- The part carries a pedal's ankle block on its post and lets the pedal be set over 46 mm of height.
- Datum: the ankle axis at the lowest setting. "Front" is toward the post.
- The post is two bars with a 6 mm gap, from 75 to 30 mm in front of the datum. A blade fills the gap up to 51 mm below it.
- Two 8 mm round members cross the gap 49 mm in front: a clamp stud 52 mm above the datum and a fixed guide pin 8 mm above it.
- The ankle block's front face is 24 mm in front of the datum, 71 mm high and centred on it. The joint is permanent.
- The foot swings 20 degrees each way about the ankle axis. Swung fully forward, its web reaches 27 mm in front of that axis at 40 mm above it, and 29 mm at 74 mm above it.
- Load: 1,250 N toward the front, 25 mm above the ankle axis.
- 160 a year.

A flat plate in the gap can be clamped by squeezing the bars, so this is 6 mm S235, laser-cut in one pass.

One upright slot, 8.3 mm wide and 98 mm long, runs on both stud and pin. Two guides in one slot stop the pedal from turning, and the slot's ends limit the height to 46 mm: the stud at the lowest setting, the pin at the highest. Raised fully, the load lies 63 mm above the pin, and the stud takes 1,250 x 63 / 44 = 1.8 kN. On 8 x 6 mm that is 37 MPa.

The rear edge stands 6 mm out behind the bars, up to the ankle block. Without that, there would be no room for a fillet weld on both sides of the plate. Above the block the edge steps back and slopes, which keeps it 0.7 mm clear of the foot's web; straight on up, it would stand in the web's way.

The lower edge ends 49 mm below the datum, 2 mm clear of the blade. The plate is blackened together with the block.

The part in OpenSCAD (millimetres):

```openscad
/* Tongue. Clamped between the post's bars. Its slot sets the pedal's height, and runs on the clamp's stud and the guide pin, so that it can't turn.
It stands out behind the bars, which leaves room for the fillet weld to the ankle block. */

$fn = 96;

BLADE_T = 6;
POST_Y = [264, 309];
CLAMP_AT = [290, 818];
PEDAL_HEIGHT = [0, 46];
GUIDE_PIN_AT = [CLAMP_AT[0], 774];
ANKLE_Y = 339;
ANKLE_Z = 766;
WELD_ROOM = 6;

front = POST_Y[0] + 4;
back = POST_Y[1];
low = GUIDE_PIN_AT[1] - 4 - PEDAL_HEIGHT[1];
top = CLAMP_AT[1] + 4 - PEDAL_HEIGHT[0];
half = 4.15;

function xy(p) = [p[0], p[1]];
function unit(v) = v / norm(v);

// The arc of radius r that rounds corner p, in the order of the outline.
function arc(before, p, after, r) =
    let (
        a = unit(before - p),
        b = unit(after - p),
        angle = acos(a * b) / 2,
        centre = p + unit(a + b) * r / sin(angle),
        middle = atan2(-a[1] - b[1], -a[0] - b[0]),
        sweep = sign(cross(b, a)) * (90 - angle),
        steps = ceil($fn / 4)
    )
    [for (i = [0 : steps])
        let (t = middle + sweep * (2 * i / steps - 1))
        centre + r * [cos(t), sin(t)]];

// A closed figure through (u, v) points; a third number rounds that corner.
module outline(points) {
    n = len(points);
    polygon([for (i = [0 : n - 1])
        let (p = points[i])
        each len(p) > 2
            ? arc(xy(points[(i + n - 1) % n]), xy(p), xy(points[(i + 1) % n]), p[2])
            : [p]]);
}

module slot() {
    hull()
        for (z = [low + half, top - half])
            translate([CLAMP_AT[0], z])
                circle(r = half);
}

rotate([90, 0, 90])
    linear_extrude(height = BLADE_T, center = true)
        translate([-ANKLE_Y, -ANKLE_Z])
            difference() {
                outline([
                    [front, low - 7, 4],
                    [back + WELD_ROOM, low - 7, 4],
                    [back + WELD_ROOM, 802],
                    [back, 808, 4],
                    [back - 12, 840],
                    [front, 840, 4]
                ]);
                slot();
            }
```
